It closes the back of a round, gas-filled camera head on a sewer crawler and must come off for service. Distances run rearward along the head's axis from its front seam.

- Housing: 72 mm outside. Bore 64 up to a step at 74, then 66 up to 78, where a 45 degree cone, which leads the seal in, opens it to 67.5 up to the end at 85.
- Three countersunk holes for M2.5 screws point inward at 80.5, spaced 120 degrees.
- A motor, 21 mm off the axis, has terminals that end at 74, and wires leave them.
- A 6 mm cable comes out on the axis through an M12 x 1.5 gland with 8 mm of thread.
- A gas valve, M8 x 1 with 9 mm of thread and an 11.5 mm sealing ring 1 mm thick, needs a place on the rear face.
- Inside 0.8 bar absolute; outside up to 10 m of water.
- 60 a year.

Everything here is round, so I turn the cap from 6061 bar and drill the rest in a jig.

Pressure pushes inward with about 0.12 MPa × 3,420 mm² = 410 N. The cap's front edge sits on the housing's step at 74, so the three radial M2.5 screws only keep it in place.

An O-ring of 1.5 mm cord lies in a groove at 76.3, in the 66 mm bore. Behind it the cap steps out to 67.4 mm to fill the wider mouth. That mouth lets the ring, about 66.5 mm across, pass the screw holes without being cut.

The front face is relieved 3 mm deep over 58 mm. Without this the motor's terminals would touch it and their wires would have no room. 9 mm of metal remains, enough thread for the valve, which sits 21 mm off centre. The gland gets a 20 mm boss out to 98, so its thread is long without a thick cap.

CAD program (CadQuery, mm):

```python
"""End cap."""

import math

import cadquery as cq

PITCH = {2: 0.4, 2.5: 0.45, 3: 0.5, 4: 0.7, 5: 0.8}  # ISO metric coarse
GROOVE_W = 2
GROOVE_DEEP = 1.2
VALVE_THREAD = 8
HEAD_R = 36
HOUSING_L = 85
CAP_Z = 74
CAP_BORE = 66
CAP_SCREWS_Z = 80.5
GLAND_Z = 98
CAP_MOUTH, CAP_STEP_Z = 67.5, 78  # the O-ring passes the screw holes without touching them
CAP_RELIEF, HEAD_VALVE_R = (58, 3), 21  # room behind the rotation motor's terminals; the head's fill valve


def seal_groove(bore, middle):
    """The corners of an O-ring groove on a shaft that runs in that bore, by rising z."""
    top, floor = bore / 2 - 0.05, bore / 2 - GROOVE_DEEP
    return (top, middle - GROOVE_W / 2), (floor, middle - GROOVE_W / 2), (floor, middle + GROOVE_W / 2), (top, middle + GROOVE_W / 2)


def tapped(part, plane, d, depth):
    """A blind thread, drilled three pitches deeper."""
    return (
        part.copyWorkplane(cq.Workplane(plane))
        .pushPoints([(0, 0)])
        .hole(d, depth)
        .pushPoints([(0, 0)])
        .hole(round(d - PITCH[d], 2), depth + 3 * PITCH[d])
    )


CAP_SCREW_PLACES = [
    cq.Plane(origin=(HEAD_R * math.cos(a), HEAD_R * math.sin(a), CAP_SCREWS_Z), xDir=(0, 0, 1), normal=(math.cos(a), math.sin(a), 0))
    for a in map(math.radians, (30, 150, 270))
]

r, rim, face, step = CAP_BORE / 2 - 0.05, CAP_MOUTH / 2 - 0.05, HOUSING_L + 1, CAP_STEP_Z + 0.1
relief, floor = CAP_RELIEF[0] / 2, CAP_Z + CAP_RELIEF[1]

cap = (
    cq.Workplane("XZ")
    .polyline([
        (6, face), (5.25, face), (5.25, floor), (relief, floor), (relief, CAP_Z),
        (r - 0.3, CAP_Z), (r, CAP_Z + 0.3),
        *seal_groove(CAP_BORE, CAP_Z + 2.3),
        (r, step), (rim, step + rim - r),
        (rim, face - 1), (rim - 1, face),
        (10, face), (10, GLAND_Z - 0.8), (10 - 0.8, GLAND_Z), (6, GLAND_Z),  # M12 x 1.5 for the gland
    ])
    .close()
    .revolve(360, (0, 0, 0), (0, 1, 0))
)

for place in CAP_SCREW_PLACES:
    cap = tapped(cap, place, 2.5, 9)

valve_hole = (
    cq.Workplane("XY", origin=(0, HEAD_VALVE_R, face))
    .circle(VALVE_THREAD / 2)
    .extrude(floor - face)
)
cap = cap.cut(valve_hole)

result = cap
```
